This trim finishes the lower edge of an eight-sided cloth lampshade, which people see and touch when they reach for the lamp. Datum: the shade's axis and the centre of the rim's wire.

- Rim: 3 mm wire, with 0.5 mm cloth already turned 170° round it, from the outside and under.
- Four long sides, 142 mm from the axis and 198.8 mm long. Four short sides, 170.7 mm from the axis and 60.2 mm long. Corners turn 45°.
- The cloth rises almost upright for the first 10 mm and then flares inward.
- Corner tapes, 1 mm thick, come down to 10 mm above the datum, and their ends must not show as a step.
- The raw edge of the cloth inside the rim must be covered.
- It carries no load beyond handling, and is laid on by hand.
- 1,500 a year.

A brown fabric tape, 1 mm thick, is glued round the rim in one length of about 1.05 m. It matches the corner tapes in thickness, so the surfaces meet flush.

The outer band is 10 mm high. It covers the upright part of the cloth and ends where the corner tapes begin. The lower edge turns 210° round the covered wire, which gives the hand a soft edge and covers the raw edge of the cloth inside. The cloth itself turns 170°, so a tape that turned no further would end level with it and leave that edge bare. The other 40° take the tape 1.4 mm past the cloth's edge, where it is pressed down by the cloth's 0.5 mm and glued on the wire. The program draws it before it is pressed down.

A turned edge would bunch at the eight corners, because the path inside is shorter. It is therefore darted: each flap stops 0.7 mm short of the corner and is cut at an angle, while the outer band runs round unbroken. The two ends meet in the middle of a long side, away from the corners, where a straight butt is easiest to lay.

The part in FreeCAD (millimetres):

```python
"""Bottom rim tape. A band round a rim, with the ring's wire at z = 0. Its edge is turned under the wire and darted at the corners."""

import FreeCAD as App
import Part
from FreeCAD import Vector
from math import cos, radians, sin, sqrt, tan

SHADE_LOW = 142
SHADE_CUT = 0.7  # a wide panel's share of the shade's width
RIM_H = 10
CLOTH, TAPE = 0.5, 1
WIRE = 3
BUTT_GAP = 0.2
TURNING = 210  # 40 more than the cloth's, to cover its raw edge; drawn before that part is pressed down on the wire
DART = 1.4
SIDES = (0, 90, 180, 270)
WIDE = (1, SHADE_CUT)  # a panel's distance and half width, in half widths of the shade
NARROW = ((1 + SHADE_CUT) / sqrt(2), (1 - SHADE_CUT) / sqrt(2))


def turning(r, z, radius, thick, way):
    """The section of cloth that is turned round a ring's wire at (r, z): over it (way 1) or under it (-1)."""

    def at(distance, angle):
        a = radians(way * angle)
        return Vector(r + distance * cos(a), 0, z + distance * sin(a))

    outer = radius + thick
    edges = [
        Part.LineSegment(at(radius, 0), at(outer, 0)).toShape(),
        Part.Arc(at(outer, 0), at(outer, TURNING / 2), at(outer, TURNING)).toShape(),
        Part.LineSegment(at(outer, TURNING), at(radius, TURNING)).toShape(),
        Part.Arc(at(radius, TURNING), at(radius, TURNING / 2), at(radius, 0)).toShape(),
    ]
    return Part.Face(Part.Wire(edges))


def corners(half):
    points = []
    for a in SIDES:
        c, n = cos(radians(a)), sin(radians(a))
        for s in (-1, 1):
            x, y = half, s * SHADE_CUT * half
            points.append(Vector(x * c - y * n, x * n + y * c, 0))
    return points


def octagon(half, off, corner_r, height):
    points = corners(half)
    face = Part.Face(Part.makePolygon(points + points[:1]))
    solid = face.makeOffset2D(off, join=2).extrude(Vector(0, 0, height))
    upright = [e for e in solid.Edges if e.BoundBox.ZLength > height / 2]
    return solid.makeFillet(corner_r, upright)


half = SHADE_LOW
way = -1

lie = WIRE / 2 + CLOTH
tape = octagon(half, lie + TAPE, 2 * TAPE, -way * RIM_H).cut(octagon(half, lie, TAPE, -way * RIM_H))

flaps = []
for (out, across), first in ((WIDE, 0), (NARROW, 45)):
    r = out * half
    w = across * half - DART / 2
    reach = 2 * WIRE
    slant = reach * tan(radians(22.5))
    # the flap's plan, with its ends cut back for the darts
    points = [
        Vector(r - reach, -(w - slant), -reach),
        Vector(r + reach, -(w + slant), -reach),
        Vector(r + reach, w + slant, -reach),
        Vector(r - reach, w - slant, -reach),
    ]
    plan = Part.Face(Part.makePolygon(points + points[:1])).extrude(Vector(0, 0, 2 * reach))
    section = turning(r, 0, lie, TAPE, way).translated(Vector(0, -half, 0))
    flap = section.extrude(Vector(0, 2 * half, 0)).common(plan)
    for a in SIDES:
        flaps.append(flap.rotated(Vector(0, 0, 0), Vector(0, 0, 1), first + a))

tape = tape.multiFuse(flaps)

tape = tape.cut(Part.makeBox(BUTT_GAP, 4 * WIRE, 4 * RIM_H, Vector(-BUTT_GAP / 2, half - 2 * WIRE, -2 * RIM_H)))

result = tape.removeSplitter()
Part.show(result)
```
